Three chip LEDs stand 3 mm apart on a server card, and the light of each must stay out of its neighbours' light guides. Measured back from the card's front edge they are at x=8, 11 and 14, each under a clear leg, 1.8 mm along x and 2.2 mm across, that starts 1 mm above the board; a bar joining the legs lies 4 mm above the board and is all that holds this piece down. Clear pegs leave x=4.45 to 23.65 free, and a screw's washer leaves 2.9 mm to one side of the legs' middle; the piece sits among live electronics in air of up to 55 °C, so it must not feed a fire, and 200,000 a year have to come from a tool that opens straight.

Black, flame-rated polycarbonate blocks the light and suits a simple two-plate mould. The piece is a block 14.2 x 4.4 mm and 4 mm high, so it fills the space between board and bar and cannot lift.

Each LED has its own cell, 2.0 x 2.4 mm at the board, which gives the clear leg 0.1 mm on each flat side. At the leg's square corners the cell's 0.3 mm radius leaves only about 0.03 mm at the foot, which moulding scatter can use up. The cells' corner radius must come down to 0.1 mm before the tool is cut; the corners then have 0.1 mm as well. About 1 mm of black wall is left between one cell and the next. The cells run right through, so the block drops over the LEDs and the legs then enter from above.

Behind the last cell the block is cored out with a 3 x 2.2 mm pocket. Without it there would be a solid end 5 mm long beside 1 mm walls, which would sink as it cools. The outside has 1° of draft and the cells 0.5°, and nothing is undercut, so the tool needs no slides.

The model, in FreeCAD:

```python
"""Pipe holder."""

import math

import FreeCAD as App
import Part
from FreeCAD import Vector

LED_X = (8, 11, 14)
ARM = 1.8
PIPE_W = 2.2
HOLDER_X, HOLDER_W, HOLDER_H, CELL_PLAY = (5.8, 20), 4.4, 4, 0.1


def tapered_block(x, length, width, radius, taper):
    """Block centred on x, its corners rounded; a positive taper narrows it upwards."""
    dx, dy = length / 2 - radius, width / 2 - radius
    corners = ((dx, dy, 0), (-dx, dy, 90), (-dx, -dy, 180), (dx, -dy, 270))
    sections = []
    for z in (0, HOLDER_H):
        r = radius - z * math.tan(math.radians(taper))
        arcs = [
            Part.makeCircle(r, Vector(x + cx, cy, z), Vector(0, 0, 1), a, a + 90)
            for cx, cy, a in corners
        ]
        edges = []
        for arc, following in zip(arcs, arcs[1:] + arcs[:1]):
            start = arc.valueAt(arc.LastParameter)
            end = following.valueAt(following.FirstParameter)
            edges += [arc, Part.makeLine(start, end)]
        sections.append(Part.Wire(edges))
    return Part.makeLoft(sections, True, True)


holder = tapered_block(sum(HOLDER_X) / 2, HOLDER_X[1] - HOLDER_X[0], HOLDER_W, 0.4, 1)

# one cell a lamp keeps its light from the next leg; the rear is cored out
cells = [
    tapered_block(x, ARM + 2 * CELL_PLAY, PIPE_W + 2 * CELL_PLAY, 0.3, -0.5)
    for x in LED_X
]
core = tapered_block(LED_X[2] + 3.5, 3, PIPE_W, 0.5, -0.5)

for pocket in cells + [core]:
    holder = holder.cut(pocket)

result = holder
Part.show(result)
```
